- Fixes a drone's lost-aircraft buzzer to the floor plate, where it must survive a crash and still be heard.
- The buzzer is a cylinder, 12 mm across and 9 mm high, 2 g. Its sound and its two thin leads leave at the top.
- Datum: the buzzer's axis on the flat floor plate. Two M2 x 8 screws come up from below at 6 mm to either side and 9 mm ahead. Each projects 5 mm above the plate and takes a lock nut 2.2 mm high.
- The buzzer has no holes or flange of its own.
- Outdoors, -10 to 40 °C, 3,000 a year.

With nothing on the buzzer to screw to, the holder has to grip it all round. A soft cup does this without glue, so it is moulded in TPU, which also cushions a crash.

The bore is 11.7 mm, 0.3 mm smaller than the buzzer, with a 1.15 mm wall. The buzzer is pushed in from below until it meets a lip at the top, 0.65 mm wide and 0.8 mm thick. Once the holder is screwed down, the floor plate closes the cup, and the buzzer can't leave either way. The lip's 10.4 mm opening lets out the sound and the leads.

Two ears, 5.4 mm wide, reach to the screws. They are 2.5 mm thick: with the 2.2 mm nut that makes 4.7 mm, so each screw's end shows 0.3 mm past its nut. The lip is no undercut in the mould: the core is 11.7 mm thick up to the lip and 10.4 mm through it, and draws out downward.

The model, in build123d:

```python
"""Buzzer holder."""

from build123d import *

M2_CLEAR = 2.2
SOFT_GRIP = 0.3
BUZZER_D = 12
BUZZER_H = 9
HOLDER_WALL = 1
EAR_H = 2.5
EAR_D = 5.4
BUZZER_EAR = (6, -9)
HOLDER_LIP = 0.8  # keeps the buzzer down


def pair(x, y):
    return [(x, y), (-x, y)]


with BuildPart() as holder:
    with BuildSketch():
        Circle(BUZZER_D / 2 + HOLDER_WALL)
    extrude(amount=BUZZER_H + HOLDER_LIP)
    with BuildSketch():
        for x, y in pair(*BUZZER_EAR):
            SlotCenterPoint((x * 0.75, y * 0.75), (x, y), EAR_D)
    extrude(amount=EAR_H)
    Cylinder((BUZZER_D - SOFT_GRIP) / 2, 2 * BUZZER_H, mode=Mode.SUBTRACT)
    Hole(BUZZER_D / 2 - HOLDER_LIP)
    with Locations(*pair(*BUZZER_EAR)):
        Hole(M2_CLEAR / 2)

result = holder.part
```
